We need the link between a motor shaft and the sliding disc of its holding brake. It passes on 4.1 N m in either direction, mostly at rest, while the shaft may turn at 6000 rpm with the brake open.

Measure from the shaft's shoulder, 22 mm in diameter. Behind it the seat is 18.98 mm, and a circlip closes it at 9.5 mm. A parallel key 4 x 4 x 8 mm lies midway along the seat, 2.5 mm deep in the shaft. At its bore the disc reaches from 4.6 to 11.1 mm. Its bore has sixteen evenly spaced tooth gaps, from 27.64 to 31.14 mm in diameter, 3.5 mm wide at the mouth and 2.1 mm at the floor. It must slide freely with no more than 0.7° of play, and is pushed on from the rear by hand, with the brake closed. Build rate: 20,000 a year.

Sixteen teeth and a keyway on a short ring come out of a press in one stroke, so I sinter it in steel and only size the bore with a reamer. Sintered steel is weak in tension. The bore is therefore 19 mm, which slides onto the seat and avoids the hoop stress of a press fit.

The length of 9.5 mm fills the space between shoulder and circlip. At 4.1 N m the key pushes with 410 N, 10 mm from the axis, on about 5.6 mm² of keyway wall, or 73 MPa. The keyway lies under a tooth, where the ring is thickest, and clears the key's top by 0.3 mm.

The teeth measure 27.5 mm at the root and 31 mm at the tip, 0.07 mm smaller in radius than the disc's gaps all round. That gives 0.6° of play. The keyway is 0.1 mm wider than the key, which alone would add 0.5° and break the limit of 0.7°, so the hub is bonded to seat and key with retaining compound, kept off the teeth. Both ends have a 0.8 mm lead-in for the disc, which stops at a narrow flat so that the punch has no feather edge.

The part in FreeCAD (millimetres):

```python
"""Brake hub."""

from math import cos, radians, sin, tan

import FreeCAD as App
import Part
from FreeCAD import Vector

LEAD_IN = 0.5
HUB_TEETH = 16
HUB_ROOT_D = 27.5
HUB_TIP_D = 31
HUB_ROOT_W = 3.4
HUB_TIP_W = 2
TOOTH_LEAD_IN = 0.8  # on the teeth of hub and disc
HUB_BORE = 19
HUB_L = 9.5
HUB_KEY_W = 4
HUB_KEY_DEPTH = 2.5


def polar(radius, angle):
    return radius * cos(radians(angle)), radius * sin(radians(angle))


def turned(point, angle):
    """A point, with whatever follows its x and y, turned about the origin."""
    c, s = polar(1, angle)
    return (point[0] * c - point[1] * s, point[0] * s + point[1] * c, *point[2:])


def round_pattern(points, count, start=0):
    return [turned(point, start + 360 * k / count) for k in range(count) for point in points]


def outline(corners):
    """A face through corners (x, y, radius)."""
    points = [Vector(x, y, 0) for x, y, _ in corners]
    arcs = []
    for i, (_, _, radius) in enumerate(corners):
        p = points[i]
        u = (points[i - 1] - p).normalize()
        v = (points[(i + 1) % len(points)] - p).normalize()
        half = u.getAngle(v) / 2
        reach = radius / tan(half)
        middle = (u + v).normalize() * (radius / sin(half) - radius)
        arcs.append((p + u * reach, p + middle, p + v * reach))
    edges = []
    for arc, following in zip(arcs, [*arcs[1:], arcs[0]]):
        edges.append(Part.Arc(*arc).toShape())
        edges.append(Part.LineSegment(arc[2], following[0]).toShape())
    return Part.Face(Part.Wire(edges))


def revolved(corners, seam):
    """A solid through corners (radius, z), revolved about Z from the angle of its seam."""
    points = [Vector(*polar(r, seam), z) for r, z in corners]
    face = Part.Face(Part.makePolygon([*points, points[0]]))
    return face.revolve(Vector(0, 0, 0), Vector(0, 0, 1), 360)


def hub_corners():
    """The teeth of the brake hub."""
    root, tip = HUB_ROOT_D / 2, HUB_TIP_D / 2
    foot, top = HUB_ROOT_W / 2, HUB_TIP_W / 2
    hollow, crest = 0.6, 0.6
    return round_pattern([(root, -foot, hollow), (tip, -top, crest), (tip, top, crest), (root, foot, hollow)], HUB_TEETH)


bore = HUB_BORE

keyway_top = HUB_BORE / 2 - HUB_KEY_DEPTH + HUB_KEY_W + 0.3
hub = outline(hub_corners()).extrude(Vector(0, 0, HUB_L))

# Lead-in on the teeth, ending in a flat for the punch
tip = HUB_TIP_D / 2 - 0.2
end = [(0, 0), (tip - TOOTH_LEAD_IN, 0), (tip, TOOTH_LEAD_IN), (HUB_TIP_D, TOOTH_LEAD_IN)]
# The seam lies in a gap between two teeth
hub = hub.common(revolved([*end, *[(r, HUB_L - z) for r, z in end[::-1]]], 180 / HUB_TEETH))

mouth = [(0, 0), (HUB_BORE / 2 + LEAD_IN, 0), (HUB_BORE / 2 + 0.1, LEAD_IN), (bore / 2, LEAD_IN)]
# The seam lies in the keyway
hub = hub.cut(revolved([*mouth, *[(r, HUB_L - z) for r, z in mouth[::-1]]], 90))

keyway = Part.makeBox(HUB_KEY_W + 0.1, keyway_top, HUB_L, Vector(-(HUB_KEY_W + 0.1) / 2, 0, 0))
keyway = keyway.makeFillet(0.3, [e for e in keyway.Edges if e.BoundBox.ZLength > HUB_L / 2])
hub = hub.cut(keyway)

result = hub
Part.show(result)
```
